Two steel rods keep the tool plate of a small air cylinder from turning. Each slides in a bush in the front cover. The same bush must also locate that cover on the barrel. Datum: the cover's front face.

Requirements:
- Cover: plain 8 mm hole from 0 to 12, with 0.3 chamfers; fitted from the barrel side.
- Barrel: 9 H7 pocket on the same axis, from 12 to 16.2.
- Rod: 5.97 across. At full extension its end is at 15.8, and its last 0.6 is tapered.
- Play on the rod about 0.03, since the plate may turn only 0.1° each way.
- Side force up to 120 N near the front face.
- Greased once, for life; -10 to 60 °C.
- 20,000 a year.

The trouble with a thin pressed bush is that pressing closes its bore, and here the whole play is 0.03 mm. So I separate the two jobs along the length. The rod runs on two reamed lands of 4 mm, one at each end. The press fit is a band 4 mm long and 8.06 across, in the middle, over a 6.3 mm pocket. The bore can close there without touching the rod, and the pocket holds the grease.

The bush is 16 long. Its last 4 mm form a collar of 8.97, which stops against the cover, enters the barrel's pocket and locates the cover. It also puts the rear land as far back as the extended rod reaches.

Acetal slides well on steel; 120 N on the front land is about 5 MPa, and the wear from it is to be tested. It is turned and reamed from bar in one chucking, because neither the seat nor the lands can have a mould's draft.

The model, in CadQuery:

```python
"""Guide bush. z runs from the front end to the collar."""

import cadquery as cq

COVER_L = 12
EDGE = 0.15  # edge break
LEAD = 0.3  # lead-in chamfer
SLIP_FIT = 0.03  # comes off the collar
BUSH_POCKET_D = 9
GUIDE_BUSH_D = 8
BUSH_LAND = 4
BUSH_BAND_FIT, BUSH_BAND_L = 0.06, 4
GREASE_POCKET_D, BUSH_RAMP = 6.3, 0.6
BUSH_COLLAR_L = 4  # carries the rear land into the barrel, and dowels the cover to it
GUIDE_D = 6
GUIDE_BUSH_L = COVER_L + BUSH_COLLAR_L
BUSH_COLLAR_D = BUSH_POCKET_D - SLIP_FIT


def section(points):
    """A half section (radius, height) to revolve about Z."""
    return cq.Workplane("XZ").polyline(points).close()


def guide_bush_outside():
    """From the front end over the pressed band to the collar's end."""
    seat, pressed, start = GUIDE_BUSH_D / 2, (GUIDE_BUSH_D + BUSH_BAND_FIT) / 2, (GUIDE_BUSH_L - BUSH_BAND_L) / 2
    ridge = [(seat, start - BUSH_RAMP), (pressed, start), (pressed, start + BUSH_BAND_L), (seat, start + BUSH_BAND_L + BUSH_RAMP)]
    return [(seat - LEAD, 0), (seat, LEAD), *ridge, (seat, COVER_L), (BUSH_COLLAR_D / 2, COVER_L), (BUSH_COLLAR_D / 2, GUIDE_BUSH_L - LEAD), (BUSH_COLLAR_D / 2 - LEAD, GUIDE_BUSH_L)]


def guide_bush_inside():
    """From the front end over the grease pocket to the collar's end."""
    land, pocket, end = GUIDE_D / 2, GREASE_POCKET_D / 2, GUIDE_BUSH_L - BUSH_LAND
    return [(land + EDGE, 0), (land, EDGE), (land, BUSH_LAND), (pocket, BUSH_LAND + BUSH_RAMP), (pocket, end - BUSH_RAMP), (land, end), (land, GUIDE_BUSH_L)]


bush = section(guide_bush_outside() + guide_bush_inside()[::-1]).revolve(360, (0, 0), (0, 1))

result = bush
```
